The breaker's trip unit has no outside supply; it takes its power from the main current. Round each pole's copper bar, two identical iron pieces close to a ring that carries two coils, one above the bar and one below. Please design the iron piece. Sizes are centred on the bar.

- The bar and its insulating sleeves fill 66.5 × 21.5 mm.
- The coils are wound beforehand on spools 62 mm long, then slid onto the iron. Spool and wire add 5.8 mm on every side of it. The spool's bore will be made to suit.
- The housing leaves 92 × 66 mm inside, with 11 mm corner radii, and 17.5 mm along the bar for iron and coils.

Together the coils have 1,250 turns and give 1 A at 1250 A, 50 Hz. They must reach 17 V: 13 V for the electronics and about 4 V lost in the wire. We build 120,000 pieces a year.

A closed ring would have to be wound in place, so each piece is an angle. A finished spool slides over its free limb. The second piece, turned half round, then closes the ring with two butt joints, and one stamping tool serves both.

The limb is 10 mm wide and the stack 5 mm thick, 50 mm² in all. For 17 V the iron works at 17 / (4.44 × 50 × 1,250 × 0.00005) = 1.2 T, below the knee of this steel at about 1.5 T. The sheets are 0.35 mm thick to limit eddy currents, and interlock as they are stamped.

The ring's window is 70 × 34 mm. Its length takes the 62 mm spool. Its height leaves 17 mm from the bar's centre to the iron: 10.75 mm for the sleeves and 5.8 mm for the coil.

Outside, the ring measures 91 × 54 mm. The upright's outer corners have 8 mm radii, because square ones would foul the housing's rounded corners.

The part in OpenSCAD (millimetres):

```openscad
// Sensor core.

$fn = 96;

CORE_T = 5;
CORE_W = 10;
LIMB_Z = 22;

inner = LIMB_Z - CORE_W / 2;
outer = LIMB_Z + CORE_W / 2;

limb_x = -35;     // free end of the limb
back_x = 35;      // inner face of the back
end_x = 45.5;     // outer face of the back
corner_r = 8;

// Points of a quarter circle, counterclockwise from the angle start
function quarter(centre, r, start) =
    let (steps = $fn / 4)
    [for (i = [0 : steps])
        let (a = start + 90 * i / steps)
        centre + r * [cos(a), sin(a)]];

// Profile in (x, z)
module core_profile() {
    polygon(concat(
        [
            [limb_x, outer],
            [limb_x, inner],
            [back_x, inner],
            [back_x, -outer]
        ],
        quarter([end_x - corner_r, -outer + corner_r], corner_r, -90),
        quarter([end_x - corner_r, outer - corner_r], corner_r, 0)
    ));
}

rotate([90, 0, 0])
    linear_extrude(height = CORE_T, center = true)
        core_profile();
```
